- Fixed on the shelf under a withdrawable drawer, it tells a pivoted flag in the drawer which position the drawer is in: isolated, test or connected.
- Datum: the shelf's front edge and top face; y back, z up.
- The flag's feeler has a round tip of radius 3 and rests by the flag's own weight. It stands at y = 22 (isolated), 41 (test) and 75 (connected), give or take the latch's 2 mm of play.
- Connected, the tip must be at z = 5.5.
- The feeler is 35 mm from the flag's pivot and the flag's face 121.5 mm. The face must move 7 mm from one position to the next.
- With the drawer further out, the tip hangs at about z = 0.5 and must climb on from the front.
- The tray's underside passes at z = 6.
- Shelf sheet: 1.5 mm, with 10 mm free beneath.
- 3600 a year, unlubricated.

The flag's lever sets the steps. Its face moves 121.5 / 35 = 3.5 times as far as the feeler, so 7 mm at the window needs 2 mm at the ramp. From the given 5.5 mm when connected, that makes 3.5 at test and 1.5 when isolated. The highest step passes 0.5 mm under the tray.

Each step is level for at least 5 mm to either side of the feeler's place, so 2 mm of latch play doesn't move the flag. Slopes join the steps, and the feeler rides both ways. The front end is only 0.9 mm high, low enough for the round tip to climb.

The only load is the flag's weight, so a strip 4 mm wide is enough. It is moulded in acetal, which slides dry, and lies on its side in the tool, so the steps are formed in the cavity's outline.

Two pegs of 2.8 mm, under the two higher steps, pass through the shelf and are melted over below it.

The part in CadQuery (millimetres):

```python
"""Position ramp. Three steps under the flag's feeler: isolated, test and connected."""

import cadquery as cq

THIN = 1.5
PEG, PEG_PLAY, STAKE = 3, 0.2, (2.5, 1.2)  # moulded pegs locate what is bonded to sheet, or are staked to a head so much wider and so high
TEST, ISOLATED = 35, 55  # drawer positions, out from connected
FLAG_PIVOT = (110, 22)
FEELER = 35
RAMP_W = 4
RAMP_PEGS = (40, 76)


def staked(body, hole, pegs):
    """With pegs through the shelf, whose ends are melted down to heads."""
    shanks = cq.Workplane("XY").pushPoints(pegs).circle((hole - PEG_PLAY) / 2).extrude(-THIN)
    heads = cq.Workplane("XY", origin=(0, 0, -THIN)).pushPoints(pegs).circle((hole + STAKE[0]) / 2).extrude(-STAKE[1])
    return body.union(shanks).union(heads)


at = FLAG_PIVOT[0] - FEELER
ramp = (
    cq.Workplane("YZ")
    .polyline([
        (10, 0),
        (at + 9, 0),
        (at + 9, 5.5),
        (at - 9, 5.5),
        (at - TEST + 8, 3.5),
        (at - TEST - 5, 3.5),
        (at - ISOLATED + 7, 1.5),
        (at - ISOLATED - 5, 1.5),
        (10, 0.9),
    ])
    .close()
    .extrude(RAMP_W / 2, both=True)
)

result = staked(ramp, PEG, [(0, y) for y in RAMP_PEGS])
```
